A syringe pump's pusher is moved by this screw. Distances in mm run from the syringe holder's inner face towards the drive.
- Holder: plain bush, 6 bore, from -10 to 0.
- Half nut: 5/16-24 thread (7.94 diameter, lead 1.058), 29 degree flanks, working from 8 to 151. An 8.1 bore guide runs on the thread's crests.
- The pusher is fitted over the holder end.
- Bearing pair: 6 bore, 12 wide, inner rings 10.2 outside, starting at 160.2. Then follow a 3.5 collar, a 16 long pulley with its set screw at 179.2, and an M6 nut 3 high, which clamps them all.
- A cover closes the space at 196.8.
- Load: 404 N along the axis, pressing towards the bearings, with 360 N mm of torque.
- The load must not turn the screw when power fails; thread friction is about 0.15.
- Oiled, with drips and ethanol near. 1000 a year.

The screw has to run true in a bush and a bearing pair 160 mm apart, so it is turned from ground bar with its thread cut between them. Stainless 303 machines freely and stands the drips.

At a mean diameter of about 7.41 mm the thread's slope is 1.058 / (π x 7.41) = 0.045. Friction of 0.15 is over three times that, so the plunger's load cannot turn it.

The drive end steps down to 6 mm, and the shoulder takes the thrust on the bearing's inner ring: 404 N on 21 mm² is 19 MPa. Torque adds little: even a 5.5 mm shaft would see only 11 MPa. The M6 thread at the end lets one nut clamp bearings, collar and pulley against the shoulder. A flat 0.5 mm deep takes the pulley's set screw.

The other end is 5.97 mm in diameter. It turns freely in its bush and is slim enough to pass through the nut and guide. It enters 9 mm, so it never touches the bottom. The thread starts with a 0.7 mm chamfer.

The model, in OpenSCAD:

```openscad
// Lead screw. z runs towards the drive, with the holder's inner face at z = -80; the thread is plain.

$fn = 96;

END_Y = 118;
SCREW_D = 7.94;
HOLDER_L = 38;
HOLDER_FACE = HOLDER_L - END_Y;
TAIL_FIT = 5.97;
COVER_L = 42;
BLOCK_L = 16;
BLOCK_FACE = END_Y - COVER_L;
BLOCK_BACK = BLOCK_FACE + BLOCK_L;
JOURNAL_D = 6;
BEARING_W = 12;
NIP = 0.2;
BEARING_BACK = BLOCK_BACK + NIP;
COLLAR_L = 3.5;
SHAFT_FLAT = 0.5;
FLAT_L = 6;
PULLEY_L = 16;
PULLEY_HUB_L = 7;
PULLEY_Y = BEARING_BACK + COLLAR_L;
SCREW_TAIL = HOLDER_FACE - 9;
SCREW_SHOULDER = BEARING_BACK - BEARING_W;
SCREW_END = PULLEY_Y + PULLEY_L + 4.2;
THREAD_FROM = HOLDER_FACE + 0.5;

// A round piece about z, from [diameter, z] corners.
module turned(profile) {
    rotate_extrude()
        polygon([for (p = profile) [p[0] / 2, p[1]]]);
}

difference() {
    turned([
        [0, SCREW_TAIL],
        [TAIL_FIT - 1, SCREW_TAIL],
        [TAIL_FIT, SCREW_TAIL + 0.5],
        [TAIL_FIT, THREAD_FROM],
        [SCREW_D - 1.4, THREAD_FROM],
        [SCREW_D, THREAD_FROM + 0.7],
        [SCREW_D, SCREW_SHOULDER],
        [JOURNAL_D, SCREW_SHOULDER],
        [JOURNAL_D, SCREW_END - 0.6],
        [JOURNAL_D - 1.2, SCREW_END],
        [0, SCREW_END]
    ]);
    translate([JOURNAL_D - SHAFT_FLAT, 0, PULLEY_Y + PULLEY_HUB_L / 2])  // flat for the pulley's set screw
        cube([JOURNAL_D, JOURNAL_D, FLAT_L], center = true);
}
```
